Many users of a laboratory stirrer never fit its support rod, and this part then closes the empty socket against dirt and spills. The socket is a brass ring 12 mm across, its face 0.3 mm above the surrounding deck; it opens with a bore of 10.2 mm, 2.5 mm deep, over an M10 thread. The part must stay in when the deck is wiped with detergent or 70% ethanol, yet come out by hand with less than 10 N and no tool, many times over. It should stand no more than 3 mm above the brass. Yearly need: 8,000.

Staying put and coming out by hand both depend on a soft squeeze, so this is a rubber plug, pressed in EPDM, which stands water and ethanol. The stem is 10.5 mm in a 10.2 mm bore. It is hollow with a 1.8 mm wall, so it can give inward. At 2.3 mm long it stops 0.2 mm short of the bore's floor, and the rim can seat on the brass.

The rim covers the full 12 mm of the face. Its underside slopes up 0.5 mm at the edge, which with the brass's 0.3 mm puts the edge 0.8 mm above the deck. But the brass is as wide as the rim, so a fingernail has only the 0.5 mm between them, about its own thickness: its tip catches, and the soft edge must give to let it further in. If the nail slips off the first mouldings, the rim must grow to 13 mm, so that it overhangs the brass by 0.5 mm all round. The top is 2.2 mm high and narrows to 8.5 mm, so a cloth slides over it. The price of that low shape is that two fingers can't grip it. The mould parts at the rim, the widest place.

CAD program (CadQuery, mm):

```python
"""Rod cap."""

import cadquery as cq

INSERT_D = 12
CHAMFER = 0.4
CAP_D = INSERT_D
CAP_TOP_D, CAP_H, CAP_UNDERCUT = 8.5, 2.2, 0.5
CAP_STEM_D, CAP_STEM_L, CAP_WALL = 10.5, 2.3, 1.8

rim, stem = CAP_D / 2, CAP_STEM_D / 2
cap = (
    cq.Workplane("XZ")
    .polyline([
        (0, 0), (stem - CAP_WALL, 0), (stem - CAP_WALL, -CAP_STEM_L), (stem, -CAP_STEM_L), (stem, 0), (rim - CAP_UNDERCUT, 0),
        (rim, CAP_UNDERCUT), (rim, CAP_UNDERCUT + 0.2), (CAP_TOP_D / 2, CAP_H), (0, CAP_H),
    ])
    .close()
    .revolve(360, (0, 0, 0), (0, 1, 0))
    .faces(">Z").edges().fillet(0.6)
    .faces("<Z").edges(cq.selectors.RadiusNthSelector(-1)).chamfer(CHAMFER)
)

result = cap
```
